This shaft turns the gear of a robot joint, while a 25 mm cable tube runs through its middle. Distances are from the gear end.

- Gear's wave generator, 0 to 18.5 mm, and brake disc, 100.5 to 108.5 mm: D-shaped bores, 34 mm, flat 16 mm from the axis. An encoder ring with the same bore sits at the rear end, from 121.4 mm.
- Lip seal for a 35 mm shaft, 19.5 to 23.5 mm.
- Bearings 35 x 47 x 7 mm at 25.5 and 90 mm. The front one takes thrust both ways, with a 1.5 mm snap ring on its gear side.
- Rotor: 37 mm bore, bonded, 41 to 83 mm.
- A bush, 28 mm outside and 6 mm long, steadies the tube's tail at the rear end.
- Torque 2.35 N m, peak 7; up to 2670 rpm.
- 600 a year.

The seal's lip rubs at 4.9 m/s and the bearings need close seats, so the shaft is C45, turned, hardened and ground.

It is 126.4 mm long with a 26.5 mm bore, which leaves the cable tube 0.75 mm all round. The last 6 mm open to 28 mm for the bush. What remains is a thin wall, 2.75 mm under the flat that drives the gear and 2 mm under the rear flat round the bush. Yet 7 N m gives the front end under 2 MPa; bore and bearings set the sizes.

A collar of 38.6 mm lies between front bearing and rotor and stops both. With the snap ring's groove, 1.6 mm wide and 0.5 mm deep, it fixes that bearing both ways. The rotor's seat is 36.96 mm, which leaves a thin film for the adhesive, and its rear edge stops the rear bearing.

Flats 1 mm deep at both ends drive the gear, the brake disc and the encoder ring. They need no keys, which this wall couldn't take.

The model, in build123d:

```python
"""Motor shaft 32. Its gear end lies at z = 39 and its rear end at z = 165.4, so take 39 off z for distances from the gear end."""

from collections import namedtuple
from dataclasses import dataclass
from build123d import *

GAP = 1  # between two links, closed by a seal
SEAT = 4  # depth of the recess that centres a torque sensor
SLIP = 0.04  # play of a pilot
TIGHT = 0.02  # interference of dowels; bearing rings take half
EDGE = 0.4  # lead-in chamfer of turned pieces
PCB, POST, BRACKET_H = 1.6, 8, 9
FRONT = -GAP - SEAT  # the torque sensor's outer face
BALL_W = 7
SEAL_W = 4
PLUG_L = 9
SHIELD_RIM = 1.5
LIP = 2.5
RACE_SEAT = 2
KEEPER_T, SNAP_PLAY = 2.5, 0.1  # the plate that fixes the motor's front bearing; a snap ring's groove is this much wider than the ring
SHIM = 0.15  # friction shims in the three bolted faces that the gear's torque passes
HUB_L = 5
CODE_T = 1.8
READ_GAP = 1.3
SETTING = 1  # each code ring can slide this far from its place, to be set to the board as built
LEAD_ANGLE = 270
Ribbon, Coil = namedtuple("Ribbon", "d cores"), namedtuple("Coil", "ribbon r turns")
TRUNK = Ribbon(2, 8)
CONTROL = Ribbon(0.8, 6)
SENSOR = Ribbon(0.5, 7)
LANES = {"power": 305, "control": 65, "sensor": 185}  # where each passes the grommets
Stack = namedtuple("Stack", "name reader hole pcd code_d track_d pole")
ARM_STACK = Stack("arm", 65, 27, 57, 44.5, 36.7, 2)
Socket = namedtuple("Socket", "r angle height aside", defaults=(0, 0))
Stage = namedtuple("Stage", "name d sockets")
SHOULDER_STAGE = Stage("shoulder", 100, {"bore power": Socket(37, 130, 21), "bore control": Socket(34, 175, 9), "sensor": Socket(21, 20, 7), "motor": Socket(41.5, LEAD_ANGLE, 20),
                                         "brake": Socket(43, 240, 7), "trunk": Socket(37, 52, 21), "side power": Socket(42, -14), "second power": Socket(42, 14), "side control": Socket(43, -41)})


@dataclass(frozen=True)
class Drive:
    size: int  # of the strain wave gear
    ratio: int
    stack: Stack
    stage: Stage
    ring_d: float  # toothed ring, gear case and crossed roller bearing
    ring_pcd: float
    ring_w: float
    bolt: int
    tie: int  # the four screws that keep the cartridge together
    dowel: int
    case_w: float
    case_pilot: float
    cup_d: float
    race_bore: float
    race_pcd: float
    race_bolt: int
    race_split: float
    race_w: float
    sensor_d: float
    sensor_t: float
    lug_pcd: float
    lug: int
    throat: float  # bore of the link that the sensor is screwed to
    hub_d: float
    hub_pcd: float
    spoke_w: float
    slit_w: float
    amp_r: float
    flange_t: float
    bulkhead_t: float
    notch: float  # depth of the leads' way through the bulkhead, which is 2 wider than that
    stator_d: float
    stator_bore: float
    stator_l: float
    turns: float
    motor_d: float
    journal: float
    snap: tuple  # the SW snap ring for this journal: thickness, radial width, groove diameter
    seal_d: float
    shaft_bore: float
    flat: float
    tube_d: float
    tube_seal: tuple  # outer diameter, width
    bush_d: float
    brake_l: float
    brake_pcd: float
    coils: tuple  # of the power, control and sensor leads
    phase_d: float  # a core of the motor's lead
    screws: tuple  # lengths: lug, hub, race, tie, mount
    motor: str
    brake: str
    grams: tuple  # stator core, winding, rotor, brake magnet
    torque: tuple  # N m: lasting (motor x ratio x 0.75, or the gear's own limit if lower) and the controller's peak
    second_row: float = 0  # what a second row of rollers adds to the bearing; all behind it moves back by as much

    label = property(lambda d: f"{d.size} long" if d.second_row else f"{d.size}")
    sensor_back = property(lambda d: FRONT + d.sensor_t)
    race_front = property(lambda d: d.sensor_back - RACE_SEAT)
    race_z = property(lambda d: d.sensor_back + 1)
    case_z = property(lambda d: d.race_z + d.race_w + d.second_row)
    hub_back = property(lambda d: d.case_z - 6)
    ring_z = property(lambda d: d.case_z + d.case_w)
    flange_z = property(lambda d: d.ring_z + d.ring_w)
    bulkhead_z = property(lambda d: d.flange_z + d.flange_t)
    flange_front = property(lambda d: d.flange_z + SHIM)
    flange_back = property(lambda d: d.bulkhead_z - SHIM)
    bulkhead_back = property(lambda d: d.bulkhead_z + d.bulkhead_t)
    tie_seat = property(lambda d: d.flange_back - d.tie - 0.3)
    seal_z = property(lambda d: d.flange_z - LIP)
    cam_z = property(lambda d: d.ring_z + 1)
    cam_back = property(lambda d: d.seal_z - 1)
    nose_z = property(lambda d: d.cam_z - HUB_L)
    tube_seal_z = property(lambda d: d.nose_z - 1 - d.tube_seal[1])
    ball_z = property(lambda d: d.seal_z + SEAL_W + 2)
    floor_z = property(lambda d: d.ball_z + BALL_W)
    stator_z = property(lambda d: d.floor_z + KEEPER_T + 1 + d.turns)
    plug_z = property(lambda d: d.stator_z + d.stator_l + d.turns + 2)
    lead_z = property(lambda d: d.plug_z - 4)
    brake_z = property(lambda d: d.plug_z + PLUG_L + SHIELD_RIM)
    brake_back = property(lambda d: d.brake_z + d.brake_l)
    reader_z = property(lambda d: d.brake_back + POST)
    motor_code_z = property(lambda d: d.reader_z - READ_GAP - CODE_T)
    shaft_end = property(lambda d: d.motor_code_z - SETTING)
    code_z = property(lambda d: d.reader_z + PCB + READ_GAP)
    board_z = property(lambda d: d.reader_z + PCB + POST)
    board_top = property(lambda d: d.board_z + PCB)
    grommet_z = property(lambda d: d.board_top + BRACKET_H - GROMMET_L)
    coil = property(lambda d: dict(zip(LANES, d.coils)))
    ball_d = property(lambda d: d.journal + 12)
    end_d = property(lambda d: d.journal - 1)
    rotor_bore = property(lambda d: d.journal + 2)
    pilot = property(lambda d: d.motor_d + 1)
    hub_bolt = property(lambda d: d.bolt + 1)
    tube_seat = property(lambda d: d.tube_d - 1)
    tube_bore = property(lambda d: d.tube_d - 3)


LARGE = Drive(size=32, ratio=160, stack=ARM_STACK, stage=SHOULDER_STAGE, ring_d=110, ring_pcd=100, ring_w=18, bolt=5, tie=4, dowel=4, case_w=17, case_pilot=90, cup_d=82,
              race_bore=62, race_pcd=72, race_bolt=5, race_split=85, race_w=16, sensor_d=138, sensor_t=14, lug_pcd=124, lug=6, throat=108, hub_d=52, hub_pcd=40,
              spoke_w=16, slit_w=4.4, amp_r=46, flange_t=8, bulkhead_t=10, notch=12, stator_d=85, stator_bore=55, stator_l=42, turns=5, motor_d=90,
              journal=35, snap=(1.5, 2.3, 34), seal_d=42, shaft_bore=26.5, flat=1, tube_d=25, tube_seal=(32, 4), bush_d=28, brake_l=22, brake_pcd=74, phase_d=2.2,
              coils=(Coil(TRUNK, 8.4, 8), Coil(CONTROL, 5.2, 13), Coil(SENSOR, 3.4, 20)),
              screws=(25, 35, 25, 45, 60), motor="48 V 650 W 2.35 Nm, peak 7 Nm", brake="48 V 4 Nm", grams=(710, 300, 390, 620), torque=(281, 350))
GROMMET_L = 5
BUSH_L = 6
UP = (Align.CENTER, Align.CENTER, Align.MIN)
Steps = namedtuple("Steps", "outer inner end")


def contour(steps, edge=EDGE):
    """(radius, z) round the half section, every outer corner chamfered."""
    def side(rows):
        ends = [z for _, z in rows[1:]] + [steps.end]
        return [Vector(d / 2, z) for (d, start), end in zip(rows, ends) for z in (start, end)]
    corners, points = side(steps.outer) + side(steps.inner)[::-1], []
    for before, at, after in zip(corners[-1:] + corners, corners, corners[1:] + corners[:1]):
        a, b = at - before, after - at
        c = min(edge, 0.4 * a.length, 0.4 * b.length)
        points += [at - a.normalized() * c, at + b.normalized() * c] if c and at.X and a.cross(b).Z > 0 else [at]
    return [(p.X, p.Y) for p in points]


def section(points):
    with BuildSketch(Plane.XZ) as half:
        with BuildLine():
            Polyline(*points, close=True)
        make_face()
    return half.sketch


def ring_section(outer, inner, start, end, edge=0):
    return section(contour(Steps([(outer, start)], [(inner, start)], end), edge))


def motor_shaft_steps(d):
    return Steps([(d.end_d, d.nose_z), (d.journal + TIGHT / 2, d.cam_back + EDGE), (d.journal + 3.6, d.floor_z), (d.rotor_bore - SLIP, d.stator_z),
                  (d.journal + TIGHT / 2, d.plug_z), (d.end_d, d.plug_z + BALL_W + 0.5)],
                 [(d.shaft_bore, d.nose_z), (d.bush_d, d.shaft_end - BUSH_L)], d.shaft_end)


def shaft_flats(d):
    """From and to: under the wave generator, and under brake disc and code ring."""
    return (d.nose_z, d.cam_back), (d.brake_z, d.shaft_end)


def snap_groove(d):
    """Floor diameter, from and to."""
    thickness, _, floor = d.snap
    return floor, d.ball_z - thickness - SNAP_PLAY, d.ball_z


d = LARGE

with BuildPart() as shaft:
    revolve(section(contour(motor_shaft_steps(d))), Axis.Z)
    revolve(ring_section(d.journal + 1, *snap_groove(d)), Axis.Z, mode=Mode.SUBTRACT)
    for start, end in shaft_flats(d):
        with Locations((d.end_d - d.flat, 0, start)):
            Box(d.end_d, d.end_d, end - start, align=UP, mode=Mode.SUBTRACT)

result = shaft.part
```
